This cover finishes the left arm of a camera yoke on a quadcopter and keeps the tilt bearing from walking out of its pressed seat. From the tilt axis, with x outward, y aft and z up, the arm's face lies at x = 26.2 and its outline wraps a 14 mm radius about the axis and runs up to z = 35 and aft to y = 27, where its edge is straight between z = 8.5 and 32; the bearing's outer ring, 16 mm in diameter, ends at x = 29.8 in a boss 20.6 mm wide, and an 11 mm flange turns with the camera out to x = 30.8. Two bosses on the arm end at x = 29.5, at y, z = (12, 13) and (19.5, 25), and take 2.2 mm screws; 1,000 covers a year, in sun and dust.

The press fit carries the bearing, so the cover only has to block its way out. A lip inside ends at x = 29.8 against the outer ring. Its bore is 15.2 mm, so it overlaps the ring by 0.4 mm all round and leaves the 11 mm flange free to turn.

The shell follows the arm's outline and stands out to x = 32, with 1.2 mm walls and a 2 mm rounded edge. ASA suits the sunlight, and moulding forms lip, seats and skin in one shot.

At each screw a thick seat meets the arm's boss at x = 29.5. A recess 1.2 mm deep takes most of the head and leaves 1.3 mm of plastic under it, so a 6.5 mm screw bites 5.2 mm into the arm. All of this opens along x, and the mould needs no slides.

The part in OpenSCAD (millimetres):

```openscad
// Pivot cover.

$fn = 96;
eps = 0.01;

DRAFT = 1;
FINE_DRAFT = 0.6;
TAPPING_HOLE = 2.4;
BEARING = [8, 16, 5];                   // 688-2RS; its outer face lies open to the weather
BEARING_X = 24.8;
YOKE_LEFT = [23.7, 26.2];
ARM_BACK = 27;                          // y and z that set the arm's outline
YOKE_TOP = 35;
YOKE_LOW = 7.5;
LEFT_ARM = [[0, 0, 14], [ARM_BACK - 3, YOKE_LOW + 1, 3], [ARM_BACK - 3, YOKE_TOP - 3, 3], [18, YOKE_TOP - 3, 3]];       // y, z, r
PIVOT_COVER_X = 32;
GIMBAL_WALL = 1.2;
PIVOT_COVER_SCREWS = [[12, 13], [19.5, 25]];
BOSS_X = PIVOT_COVER_X - 2.5;           // where the pivot cover's dimples seat

// The plane at x with y along and z up; its normal points to the aircraft's left.
module side(x) {
    translate([x, 0, 0]) rotate([90, 0, 90]) children();
}

// A drafted round block of base radius r, its far edge rounded; it starts at height base.
module drafted_round(r, depth, edge, base = 0) {
    centre = r - (depth - edge) * tan(DRAFT) - edge / cos(DRAFT);
    steps = 16;
    rotate_extrude()
        polygon(concat(
            [[0, base], [r - base * tan(DRAFT), base]],
            [for (i = [0 : steps])
                let (a = DRAFT + (90 - DRAFT) * i / steps)
                [centre + edge * cos(a), depth - edge + edge * sin(a)]],
            [[0, depth]]
        ));
}

// A drafted block drawn tight round circles, its far edge rounded; with an inset, the room inside it.
module cup(circles, depth, edge, inset = 0) {
    hull()
        for (c = circles)
            translate([c[0], c[1], 0])
                drafted_round(c[2] - inset, depth - inset, edge - inset, inset > 0 ? -eps : 0);
}

// Round posts that stand at the given spots; a negative length goes the other way.
module post(spots, diameter, length, draft = FINE_DRAFT) {
    for (p = spots)
        translate([p[0], p[1], 0])
            rotate([length > 0 ? 0 : 180, 0, 0])
                cylinder(h = abs(length), r1 = diameter / 2, r2 = diameter / 2 - abs(length) * tan(draft));
}

module pivot_cover_body(inset = 0) {
    side(YOKE_LEFT[1]) cup(LEFT_ARM, PIVOT_COVER_X - YOKE_LEFT[1], 2, inset);
}

difference() {
    union() {
        difference() {
            pivot_cover_body();
            pivot_cover_body(GIMBAL_WALL);
        }
        side(PIVOT_COVER_X - 0.5) {
            post([[0, 0]], BEARING[1] + 2, BEARING_X + BEARING[2] - PIVOT_COVER_X + 0.5);     // lip that holds the bearing in
            post(PIVOT_COVER_SCREWS, 6.6, BOSS_X - PIVOT_COVER_X + 0.5);
        }
    }
    side(PIVOT_COVER_X + eps) {
        post([[0, 0]], BEARING[1] - 0.8, -4 - eps, 0);
        post(PIVOT_COVER_SCREWS, 4.6, -1.2 - eps, 0);
        post(PIVOT_COVER_SCREWS, TAPPING_HOLE, -4 - eps, 0);
    }
}
```
